- Turns 19 mm of piston stroke into 16 mm of travel for two opposed jaws, pushing and pulling both. Datum: piston axis; Z from the robot face, closed position.
- Jaws: T-slots sloping 40.1° from the axis, track 21.5 wide, 12.4 between the lips. At Z 54.5 the lips fill X 6.5–14.95 and the track ends at X 23.05, mirrored.
- Below: pocket 66 × 23, floor at Z 44. Above, after the stroke: plate at Z 73.8.
- Rod guide: 20 mm bore, Z 30–44, with an O-ring 20 × 2.5 at Z 37.
- Piston: oval, must not turn on the rod. Seat floor at Z 9.2, 1.8 deep, 18.58 across with flats at 15.08. An M8 screw from below reaches Z 23.7. Air must not leak past it.
- Load at 8 bar: 3,370 N upward and 3,115 N downward, possibly all on one hook.
- Greased; 1,500 yearly.

Rod and hooks are one piece, so no screwed joint lies between them. It is 16MnCr5: the head is milled from both sides, the rod turned, then the whole is case-hardened, with the M8 thread covered so that it stays soft, and ground.

The head is 60 × 21 × 10 mm, with blunted hook tips. Four slanted grooves leave the hooks on 11 mm webs. If one hook takes everything, its face carries 3,370 N / sin 40.1°, about 5,230 N without friction; over a web of 11 × 13 mm that is 37 MPa. The web corners have 0.5 mm radii.

The rod measures 19.95 mm. Under the head a fully round undercut of 0.75 mm radius lets the grinding wheel run out without leaving a sharp corner where the load alternates.

At the lower end an 18.5 mm tenon with two flats centres the piston and keeps it from turning. A 20° cone above it spreads the O-ring gently. A recess in the end face takes a small O-ring round the M8 thread.

The model, in CadQuery:

```python
"""Wedge hook.

The origin is on the piston axis at the head's underside, 44.5 above the robot face when closed; the rod points to -Z.
"""

from math import radians, sqrt, tan
import cadquery as cq

JAW_STROKE = 16
PISTON_STROKE = 19
SLOPE = JAW_STROKE / PISTON_STROKE
NOTCH_H = 7
EDGE = 0.3
SEAL_LEAD = 2
STATIC_CORD = 1.5  # of the O-rings that stand still
POCKET_Z = 44
ROD_D, ROD_PLAY = 20, 0.05
BOSS_Z = 30
COVER_Z = 0.2
COVER_T = NOTCH_H - COVER_Z
RECESS_DEPTH = 3.5
PISTON_Z = COVER_Z + COVER_T - RECESS_DEPTH  # its underside when closed
WEB_T = BOSS_Z - PISTON_STROKE - PISTON_Z
ROD_SEAT = 1.8
PISTON_SCREW = 8
WEDGE_W, WEDGE_H, WEDGE_L, NECK_W, NECK_R = 21, 10, 60, 11, 0.5
CORE_X, PULL_X, PUSH_X = 6, 15, 23
WEDGE_Z = POCKET_Z + 0.5  # the head's underside when closed
ROD_L = WEDGE_Z - (PISTON_Z + WEB_T - ROD_SEAT)
TENON_D = 18.5
TENON_FLATS = 15
TENON_L = 2
ROD_THREAD, ROD_DRILL = 17, 21
END_RING, END_RECESS = 9, 1.15  # an O-ring in the rod's end shuts the way along the piston screw
UNDERCUT_D, UNDERCUT_W = 19, 1.5  # lets the grinding wheel run out under the head; fully round, as the hooks bend it both ways
TAP_DRILL = 6.8
DRILL_POINT = tan(radians(20))  # 140 degree drills


def wedge_outline():
    """The head seen from the front, as (x, z) points; the hooks' tips are blunted."""
    tip = WEDGE_H - (WEDGE_L / 2 - PUSH_X) / SLOPE
    half = [(WEDGE_L / 2, 0), (WEDGE_L / 2, tip), (PUSH_X, WEDGE_H)]
    return half + [(-x, z) for x, z in reversed(half)]


def rod_outline():
    """Tenon, lead-in cone and running face as (radius, z) points."""
    r, tenon = (ROD_D - ROD_PLAY) / 2, TENON_D / 2
    undercut_r = UNDERCUT_W / 2
    run_out = -undercut_r - sqrt(undercut_r**2 - (UNDERCUT_D / 2 + undercut_r - r) ** 2)
    return [(tenon, EDGE - ROD_L), (tenon, TENON_L - ROD_L), (r, TENON_L + SEAL_LEAD - ROD_L), (r, run_out)]


wedge = cq.Workplane("XZ").polyline(wedge_outline()).close().extrude(WEDGE_W / 2, both=True)

# Four slanted grooves take the jaws' lips and leave the hooks on their webs
low = SLOPE * WEDGE_H
groove = [(CORE_X + low, 0), (PULL_X + low, 0), (PULL_X, WEDGE_H), (CORE_X, WEDGE_H)]
for side in (1, -1):
    grooves = (
        cq.Workplane("XZ")
        .workplane(offset=side * NECK_W / 2)
        .polyline(groove).close()
        .polyline([(-x, z) for x, z in groove]).close()
        .extrude(side * WEDGE_W)
    )
    wedge = wedge.cut(grooves)
wedge = (
    wedge.edges()
    .filter(lambda e: abs(abs(e.Center().y) - NECK_W / 2) < 0.01 and e.Length() > WEDGE_H)
    .fillet(NECK_R)
)

# Piston rod with its undercut, the tenon's two flats, and the screw's thread
rod = (
    cq.Workplane("XZ")
    .polyline([(0, 0), (0, -ROD_L), (TENON_D / 2 - EDGE, -ROD_L), *rod_outline()])
    .threePointArc((UNDERCUT_D / 2, -UNDERCUT_W / 2), ((UNDERCUT_D + UNDERCUT_W) / 2, 0))
    .close()
    .revolve(360, (0, 0, 0), (0, 1, 0))
)
flats = (
    cq.Workplane("XY", origin=(0, 0, -ROD_L))
    .circle(ROD_D)
    .rect(ROD_D, TENON_FLATS)
    .extrude(TENON_L)
)
recess_r = END_RING / 2 + STATIC_CORD
thread = (
    cq.Workplane("XZ", origin=(0, 0, -ROD_L))
    .polyline([
        (0, 0),
        (recess_r, 0),
        (recess_r, END_RECESS),
        (PISTON_SCREW / 2, END_RECESS),
        (PISTON_SCREW / 2, ROD_THREAD),
        (TAP_DRILL / 2, ROD_THREAD),
        (TAP_DRILL / 2, ROD_DRILL),
        (0, ROD_DRILL + DRILL_POINT * TAP_DRILL / 2),
    ])
    .close()
    .revolve(360, (0, 0, 0), (0, 1, 0))
)

result = wedge.union(rod).cut(flats).cut(thread)
```
